The pail shelf of a wooden step ladder also ties its frames together. Design its left arm; 20,000 a year.

Datum: the 8 mm pivot rod and the ladder's middle plane. Measure along the shelf and square to it.

- A spacer on the rear leg ends 144 mm from the middle at the pivot.
- A link pulls with 310 N on an 8 mm pin, 134.5 mm ahead and 7.6 mm down. Its inner face is 152 mm from the middle, with a 2 mm washer between.
- The top step's rear edge stops the arm from above, 153 mm ahead and 16.7 mm up.
- The front rail starts 166 mm ahead, its inner face 151 mm from the middle.
- Two slats, centred 76 and 178 mm behind, are screwed on top and put 55 N on the arm. A spring catch is screwed underneath, 118 and 149 mm ahead.
- Folded, the arm passes between the rear legs; 114 mm behind the pivot, the leg is 140.7 mm from the middle.

The pins set the depth. The arm's top must lie 16.7 mm above the pivot to meet the step, and the link's pin is 7.6 mm below the pivot. A depth of 41 mm leaves about 16.7 mm from that pin to the lower edge, so both holes have similar wood beside them. On the rear slat the pail adds only 55 × 178 = 10 N·m, under 2 MPa. Pine, 19 mm thick, sawn from planed stock and drilled in a jig, is enough.

The arm draws in toward its tail by 2.6 degrees. Running parallel, its outer face would stand 143 mm from the middle and hit the folded leg; drawn in, it clears by almost 3 mm. The nose reaches 170 mm ahead on its middle line, past the stop, and is mitred by 30 degrees on the outside to clear the rail. The tail is 210 mm long and carries both slats.

The pivot hole is 8.5 mm, so the arm turns freely on the rod; the pin's is 8.2 mm and snug. Pilot holes of 2 mm take the screws.

The model, in FreeCAD:

```python
"""Left arm. Origin: on the pivot's axis, in the arm's middle, 133.6 mm from the ladder's middle plane.

y runs rearward along the arm, 2.6 degrees off that plane; z points up, square to the shelf.
"""

import FreeCAD as App
import Part
from FreeCAD import Vector
from math import atan, cos, degrees, radians, sin, sqrt, tan

LEFT = -1
SIDES = (LEFT, 1)
BOARD = 19
EASE = 3
LEAN, RAIL_TOP = 17, 1698
RAIL_W = 67
FIRST_STEP, PITCH = 310, 305  # along the frame
STEP_W, STEP_NOSE, TOP_STEP_L, TAPER = 85, 6, 310, 45  # each step is TAPER longer than the one above
HOUSING = 4.7  # depth of the rails' grooves at mid height; the shoulder under a step is 4 deep
REAR_LEAN = 15
LEG_W = 41
HINGE_DROP, HINGE_BACK = 30, 101  # under the cap and behind the climbing face
WIRE = 4.5
TOP_ROD_DROP = 10  # the top step's rod hangs free
PIVOT_DROP, SHELF_SET = 238, 4  # down the leg from the hinge; the shelf's rear stands up by SHELF_SET degrees
ARM_NOSE, ARM_TAIL, NOSE_MITRE = 170, 210, 30  # before and behind the pivot; the nose is mitred to clear the rail
TOE = 2.6  # degrees by which each arm draws in rearward, so that it folds between the legs
SLAT_T = 12
SLAT_W, SLAT_GAP, SCREW_INSET = 64, 38, 2  # its screws stand SCREW_INSET inside the arm's middle
LINK_L = 80
LINK_DROP = 38
LINK_RISE = 15
CATCH_T = 0.8
CATCH_GAP = 2
CATCH_SCREWS = (59, 90)
CATCH_PILOT = 14
STRIP = 3
PIVOT_HOLE, RUNNING_HOLE = 8.2, 8.5  # a pivot is snug in its board and turns in the steel; only the arms turn on theirs
SHORT_PIVOT, PLAY = 20, 0.2  # shank of the hinge and link rivets; play on each side of the steel
WASHER_8 = (8.4, 24, 2)
SCREW_PITCH = 34
PILOT_D = 2
PILOT_DEPTH = 20
COS, SIN, TAN = cos(radians(LEAN)), sin(radians(LEAN)), tan(radians(LEAN))
SLOPE = TAPER / 2 / PITCH
SPLAY = degrees(atan(SLOPE))
HALF = BOARD / 2 / cos(radians(SPLAY))


def shift(x, y, z):
    """A placement that only moves."""
    return App.Placement(Vector(x, y, z), App.Rotation())


def on_rail(z, behind=RAIL_W / 2):
    """The point at height z that lies so far behind the climbing face."""
    return z * TAN + behind / COS, z


def on_leg(drop, behind=0):
    """The point so far down the legs from the hinge, and so far behind their middle line."""
    lean = radians(REAR_LEAN)
    return HINGE[0] + drop * sin(lean) + behind * cos(lean), HINGE[1] - drop * cos(lean) + behind * sin(lean)


def rail_x(y, z):
    """Half the distance between the rails' middles."""
    return FOOT_X - (y * SIN + z * COS) * SLOPE


def arm_half(radius):
    """From an arm's middle to where a washer of that radius meets its slanting face."""
    return BOARD / 2 / cos(radians(TOE)) + radius * tan(radians(TOE))


def on_shelf(y, z):
    """That point along and above the shelf, from its pivot."""
    point = SHELF.inverse().multVec(Vector(0, y, z))
    return point.y, point.z


ANCHOR_SEAT = (SHORT_PIVOT - STRIP) / 2 - PLAY  # half the wood at this pivot
STEP_Z = [(FIRST_STEP + n * PITCH) * COS - BOARD for n in range(5)]  # undersides, from the floor up
STEP_Y = [(z + BOARD) * TAN - STEP_NOSE + STEP_W / 2 for z in STEP_Z]
FOOT_X = TOP_STEP_L / 2 - HOUSING + HALF + (FIRST_STEP + 4 * PITCH) * SLOPE
HINGE = on_rail(RAIL_TOP - HINGE_DROP, HINGE_BACK)
PIVOT = on_leg(PIVOT_DROP)
ANCHOR = on_rail(STEP_Z[4] - LINK_DROP)
KNUCKLE = ANCHOR[0] + sqrt(LINK_L**2 - LINK_RISE**2), ANCHOR[1] + LINK_RISE  # 3 mm past the line from ANCHOR to PIVOT
SHELF = App.Placement(Vector(0, *PIVOT), App.Rotation(Vector(1, 0, 0), SHELF_SET))
ARM_TOP = on_shelf(STEP_Y[4] + STEP_W / 2 - EASE, STEP_Z[4] + EASE)[1] - EASE  # the noses stop under the top step's rear edge
LINK_X = rail_x(*ANCHOR) - ANCHOR_SEAT - PLAY - STRIP  # inner face
KNUCKLE_X = LINK_X - PLAY - WASHER_8[2] - arm_half(WASHER_8[1] / 2)  # the arm's middle at the knuckle
ARM_X = KNUCKLE_X + on_shelf(*KNUCKLE)[0] * tan(radians(TOE))  # and at the pivot
SLAT_Y = [ARM_TAIL - SLAT_W / 2 - n * (SLAT_W + SLAT_GAP) for n in (1, 0)]
SHELF_TOP = SHELF * shift(0, 0, ARM_TOP)
CATCH_ROD = on_shelf(*on_rail(STEP_Z[4] - TOP_ROD_DROP))
CATCH_AHEAD = CATCH_GAP + (WIRE + CATCH_T) / 2
CATCH_Y = CATCH_ROD[0] - CATCH_AHEAD


def arm_place(side):
    return SHELF * App.Placement(Vector(side * ARM_X, 0, 0), App.Rotation(Vector(0, 0, 1), side * TOE))


def slat_place(n):
    return SHELF_TOP * shift(0, SLAT_Y[n], 0)


def slat_screw(side, n, k):
    """On top of slat n, over the arm: its front (-1) or rear (1) screw."""
    y = k * SCREW_PITCH / 2
    return shift(side * (ARM_X - SCREW_INSET - (SLAT_Y[n] + y) * tan(radians(TOE))), y, SLAT_T)


def arm_pilots(side):
    return [
        arm_place(side).inverse() * slat_place(n) * slat_screw(side, n, k) * shift(0, 0, -SLAT_T)
        for n in (0, 1)
        for k in SIDES
    ]


def catch_place(side):
    return SHELF_TOP * shift(side * KNUCKLE_X, CATCH_Y, -LEG_W)


def catch_screws(side):
    """On an arm's underside, z pointing down."""
    return [
        catch_place(side) * App.Placement(Vector(0, y, 0), App.Rotation(Vector(1, 0, 0), 180))
        for y in CATCH_SCREWS
    ]


def across(side, at):
    """A place midway between the arms, its z pointing away from that side."""
    return App.Placement(Vector(0, *at), App.Rotation(Vector(0, 1, 0), -side * 90))


ARM_HOLES = [(PIVOT, RUNNING_HOLE), (KNUCKLE, PIVOT_HOLE)]


def drill(at, d, depth):
    """A drilled hole's volume, running from that place against its z."""
    return Part.makeCylinder(d / 2, depth, at.Base, at.Rotation.multVec(Vector(0, 0, -1)))


side = LEFT
own = arm_place(side).inverse()
mitre = side * BOARD / 2 * tan(radians(NOSE_MITRE))

bottom = ARM_TOP - LEG_W
outline = Part.makePolygon([
    Vector(-BOARD / 2, ARM_TAIL, bottom),
    Vector(-BOARD / 2, -ARM_NOSE - mitre, bottom),
    Vector(BOARD / 2, -ARM_NOSE + mitre, bottom),
    Vector(BOARD / 2, ARM_TAIL, bottom),
    Vector(-BOARD / 2, ARM_TAIL, bottom),
])
arm = Part.Face(outline).extrude(Vector(0, 0, LEG_W))
long_edges = [e for e in arm.Edges if abs(e.tangentAt(e.FirstParameter).y) > 0.999]
arm = arm.makeFillet(EASE, long_edges)
for at, d in ARM_HOLES:
    arm = arm.cut(drill(own * across(side, at), d, FOOT_X + BOARD))
for at in arm_pilots(side):
    arm = arm.cut(drill(at, PILOT_D, PILOT_DEPTH))
for at in catch_screws(side):
    arm = arm.cut(drill(own * at, PILOT_D, CATCH_PILOT))

result = arm
Part.show(result)
```
